- What it does: locks two bumper blocks of a toy robot together end to end, and fixes a battery support on top of them.
- Datum: the outer end of the outer block, on its top face.
- Below: a groove runs inwards through the outer block (0 to 30 mm) and on into the next block, of which the part may use the stretch from 30 to 45 mm.
- Above: the support's groove faces it from 0 to 15 mm; the two faces touch. From 15 to 45 mm the space over the blocks is free to a height of 10 mm.
- Groove section on both sides: 4.1 mm round, centred 2.2 mm deep, 3 mm slot, flattened at 3 mm in places.
- Load: up to 15 N up or down from the support.
- Pushed in from the end by a pupil's fingers, and removable.
- 20,000 needed each year.

The two faces touch, so the part has to disappear inside the grooves: two ribs back to back, joined at a 2.8 mm neck that passes both slots. At 45 mm it fills the outer block's groove and reaches 15 mm into the next, which bridges the joint. The upper rib needs only 15 mm, but it runs the full length, so the strip can go in either way up.

Long contact makes friction the problem. The ribs are 4.14 mm thick, only 0.04 mm over the groove, because 45 mm slide at once and a hand still has to move them.

Each rib is flattened at 2.9 mm height, so it also passes grooves that are only 3 mm deep. A small V-notch runs along its crest.

ABS is injection moulded for this: the strip is slim and even, and the fit depends on hundredths that a mould repeats.

The model, in FreeCAD:

```python
"""Connector 45. y runs along it; the origin is its middle, 22.5 mm inwards from the outer block's end, level with that block's top face."""

import math
import FreeCAD as App
import Part
from FreeCAD import Vector

GRID = 15
LONG = 30
GROOVE_D = 4.1
GROOVE_AT = 2.2
STUD_NECK, STUD_H = 2.8, 2.9
LONG_RIB_D = GROOVE_D + 0.04  # lighter fit where over 30 of rib slides at once, so that a hand still moves it
STUD_ROOT, RIB_NICK = 0.3, 0.7
Y = Vector(0, 1, 0)


def rib(length, diameter):
    """A rib along y on the face z = 0, which slides into a groove."""
    r = diameter / 2
    neck = STUD_NECK / 2
    neck_top = GROOVE_AT - math.sqrt(r**2 - neck**2)
    flat = math.sqrt(r**2 - (STUD_H - GROOVE_AT)**2)

    def p(x, z):
        return Vector(x, -length / 2, z)

    right = Part.Arc(p(neck, neck_top), p(r, GROOVE_AT), p(flat, STUD_H)).toShape()
    top = Part.makePolygon([
        p(flat, STUD_H),
        p(RIB_NICK, STUD_H),
        p(0, STUD_H - RIB_NICK),
        p(-RIB_NICK, STUD_H),
        p(-flat, STUD_H),
    ])
    left = Part.Arc(p(-flat, STUD_H), p(-r, GROOVE_AT), p(-neck, neck_top)).toShape()
    root = Part.makePolygon([
        p(-neck, neck_top),
        p(-neck, -STUD_ROOT),
        p(neck, -STUD_ROOT),
        p(neck, neck_top),
    ])
    profile = Part.Wire([right] + top.Edges + [left] + root.Edges)
    return Part.Face(profile).extrude(Y * length)


length = LONG + GRID
diameter = LONG_RIB_D

bead = rib(length, diameter)
strip = bead.fuse(bead.rotated(Vector(0, 0, 0), Y, 180)).removeSplitter()

result = strip
Part.show(result)
```
